- One of two equal feet that hold a generator, one at each end, on a steel frame. 3,000 a year.
- Datum: x = 0 is the machine's end face, with the machine on +x; z = 0 is the frame; y = 0 is the shaft's plane.
- The end face is 200 across, its axis at z = 113. Four M8 screws with 16 mm washers pass through the foot at y = ±81.3, z = 79.3 and y = ±33.7, z = 31.7.
- A boss round the axis, up to 54 mm in radius, must stay clear. It runs out into the end face there with a 15 mm blend.
- Frame bolts: two M10 at x = −35, y = ±75; allow some adjustment across.
- Worst load on one foot: 57 N m about the shaft, 400 N along it, 1 kN down.
- Outdoors, in rain.
- The machine's earth screw also earths the foot, through the bare metal of the end face.

Screws in a vertical face and bolts in a horizontal one make this an angle: one plate, laser cut and bent once, then powder coated against rain. The coat is masked off where the foot meets the end face, which earths it; a bead of sealant round that joint keeps the rain out. No tooling is needed.

The torque lifts one frame bolt with 57 / 0.15 = 380 N. That bends the toe over a lever of 32 mm; taken on half the width, 6 mm plate sees 380 × 32 / (100 × 6² / 6) = 20 MPa. The 400 N, at the screws' mean height of 55 mm, add 400 × 55 / (200 × 6² / 6) = 18 MPa. The 1 kN, were it borne only at the bolts, adds 1000 × 32 / (200 × 6² / 6) = 27 MPa. The sum of 65 MPa is still far below the yield of S235.

The toe runs 47 mm out, past slots 11 wide and 22 long that let the bolts shift across. The upright rises to 88 mm, enough for the upper washers, and its ears are rounded at 13 mm. Between them the top edge dips in a 110 mm radius to z = 59, 54 mm under the axis, where the boss's blend runs out. If the screws' play lets the foot sit 0.5 mm nearer the axis, the blend is only about 0.01 mm high there, so the foot still seats. The sides taper from 200 to 190 mm.

The part in OpenSCAD (millimetres):

```openscad
// Foot. x = 0 lies on the machine's end face and z = 0 on the frame; the toe points to -x.

$fn = 96;
eps = 0.01;

axis_height = 113;
screw_hole = 9;
screw_circle = 176;
screws = 8;
screw_start = 180 / screws;
screw_angles = [for (k = [0 : screws - 1]) screw_start + k * 360 / screws];
lower = [for (k = [screws / 2 : screws - 1]) screw_angles[k]];
foot_t = 6;
foot_w = 200;
foot_toe = 47;
foot_bend_r = 6;  // air bent, so rounder inside
foot_h = 88;
foot_top_w = 190;
foot_knee = 16;
foot_ear_r = 13;
foot_horn_r = 10;
saddle_r = 110;
saddle_z = 59;
base_slot_w = 11;  // for M10 bolts
base_slot_l = 22;
base_slot_span = 150;
base_slot_x = 35;

function polar(r, angle) = [r * cos(angle), r * sin(angle)];

function arc(centre, r, start, end, steps = 24) =
    [for (i = [0 : steps]) centre + polar(r, start + (end - start) * i / steps)];

// The blank of the upright, with rounded ears on its tapered sides.
module ears(bottom) {
    run = (foot_w - foot_top_w) / 2;
    rise = foot_h - foot_knee;
    ear_y = foot_top_w / 2 + foot_ear_r * (run - norm([run, rise])) / rise;
    hull() {
        translate([-foot_w / 2, bottom])
            square([foot_w, foot_knee - bottom]);
        for (side = [-1, 1])
            translate([side * ear_y, foot_h - foot_ear_r])
                circle(foot_ear_r);
    }
}

// Everything below the top edge and the saddle, with rounded horns.
module saddle() {
    margin = 3 * foot_horn_r;
    offset(r = foot_horn_r) offset(delta = -foot_horn_r)
        difference() {
            translate([-foot_w / 2 - margin, -margin])
                square([foot_w + 2 * margin, foot_h + margin]);
            translate([0, saddle_z + saddle_r])
                circle(saddle_r, $fn = 360);
        }
}

// The upright, with its ears, saddle and screw holes.
module foot_face(bottom = 0) {
    difference() {
        intersection() {
            ears(bottom);
            saddle();
        }
        translate([0, axis_height])
            for (angle = lower)
                translate(polar(screw_circle / 2, angle))
                    circle(d = screw_hole);
    }
}

// The bent sheet, seen from the side.
module side_profile() {
    bend = foot_bend_r + foot_t;
    polygon(concat(
        [[0, foot_h + eps], [-foot_t, foot_h + eps]],
        arc([-bend, bend], foot_bend_r, 0, -90),
        [[-foot_toe, foot_t], [-foot_toe, 0]],
        arc([-bend, bend], bend, -90, 0)
    ));
}

module base_slot() {
    hull()
        for (side = [-1, 1])
            translate([0, side * (base_slot_l - base_slot_w) / 2, -eps])
                cylinder(h = foot_t + 2 * eps, d = base_slot_w);
}

module foot() {
    difference() {
        intersection() {
            rotate([90, 0, 0])
                linear_extrude(foot_w + 2 * eps, center = true)
                    side_profile();
            translate([-foot_toe - eps, 0, 0])
                rotate([90, 0, 90])
                    linear_extrude(foot_toe + 2 * eps)
                        foot_face(bottom = -eps);
        }
        for (side = [-1, 1])
            translate([-base_slot_x, side * base_slot_span / 2, 0])
                base_slot();
    }
}

foot();
```
